Four aluminium bars, 3.2 mm thick and 9 mm high, run on edge at 14.5 mm pitch through a steel trough 2996 mm long and 78.4 mm wide inside; this part carries them all along and insulates them, at 400 V, from the trough's floor and from each other. In a fault, neighbouring bars push apart with 0.38 N per mm. The bars must slide lengthwise as they warm, and the part itself may warm by 40 K. Two 2 mm cross pins, 5 mm above the bars' feet and 17.2 mm to each side of a point 1646 mm from one end, fix everything there. Mouldings 12.6 mm wide hang down round each bar to 3.7 mm above its foot, and end plates leave 14.9 mm of height above the trough's floor. Near each end two steel pillars stand in the trough, one on each side of the part, with 59.8 mm between them. We need 30,000 a year.

A constant section that must support bars everywhere is an extrusion. Flame-retardant polycarbonate is used, sized under vacuum and sawn to 2986 mm.

The floor is 1.5 mm thick and 59.5 mm wide. Five fins, also 1.5 mm, stand between and outside the bars and rise to 14.7 mm, just under the end plates. The 13 mm between fins leaves the hanging mouldings 0.2 mm on each side. The whole width passes between the pillars with 0.15 mm on each side, and warming by 40 K takes half of that. So the width may err only downward, and by 0.3 mm at most, or the outer fins would pinch the mouldings.

Each bar stands between two ribs 1 mm thick and 3.3 mm high, with 0.4 mm of play so that it can slide. In a fault the bar leans on one rib's top and heels against the other's foot, so the top sees about 0.7 N/mm. That bends the root to 12 MPa, far below what the plastic bears. The ribs stop below the mouldings.

Holes of 3 mm through the fins take the 2 mm pins with room for drilling error. The longer side, 1641 mm, grows about 4.3 mm over 40 K, so each end stops 5 mm short of the casing's.

The model, in build123d:

```python
"""Rail. x runs from the trough's end and y from its middle; the trough's floor is at z = -17.7, the bars' feet at -16.2."""

from build123d import *

LENGTH = 3000
DEPTH = 27.5
BUTT = 2  # from a cut end to the joint's middle
CASING_L = LENGTH - 2 * BUTT
LIP = 9
SHEET = 0.8
BACK = LIP - DEPTH
THIN = 1.5
PLAY = 0.2
PITCH = 14.5
BAR_T = 3.2
BAR_H = 9
RAIL_END, FIN_TOP = 5, -3
GRIP_T, GRIP_H = 1, 3.3  # ribs that guide a bar
ANCHOR_X = 17.2
ANCHOR_Z = -11.2
RAIL_HOLE = 3
BAR_FOOT = BACK + SHEET + THIN
BAR_TOP = BAR_FOOT + BAR_H
RAIL_W = 4 * PITCH + THIN
FIRST_OUTLET, OUTLET_PITCH, OUTLETS = 146, 500, 6
BAR_YS = [(i - 1.5) * PITCH for i in range(4)]
FIN_YS = [(i - 2) * PITCH for i in range(5)]
OUTLET_XS = [FIRST_OUTLET + i * OUTLET_PITCH for i in range(OUTLETS)]
ANCHOR_XS = [OUTLET_XS[3] - ANCHOR_X, OUTLET_XS[3] + ANCHOR_X]


def rail_section():
    """Floor, five fins, and for each bar two ribs between which it slides as it warms."""
    foot = (Align.CENTER, Align.MIN)
    with BuildSketch() as section:
        with Locations((0, BAR_FOOT - THIN)):
            Rectangle(RAIL_W, THIN, align=foot)
        with Locations(*[(y, BAR_FOOT) for y in FIN_YS]):
            Rectangle(THIN, FIN_TOP - BAR_FOOT, align=foot)
        fillet(section.vertices(), 0.7)
        with Locations(*[(y, BAR_FOOT) for y in BAR_YS]), GridLocations(BAR_T + 2 * PLAY + GRIP_T, 0, 2, 1):
            Rectangle(GRIP_T, GRIP_H, align=foot)
        fillet(section.vertices().filter_by_position(Axis.Y, BAR_FOOT + GRIP_H / 2, BAR_TOP), 0.4)
    return section.sketch


with BuildPart() as rail:
    with BuildSketch(Plane.YZ.offset(RAIL_END)):
        add(rail_section())
    extrude(amount=CASING_L - 2 * RAIL_END)
    with Locations(Plane.XZ), Locations(*[(x, ANCHOR_Z) for x in ANCHOR_XS]):
        Hole(RAIL_HOLE / 2)

result = rail.part
```
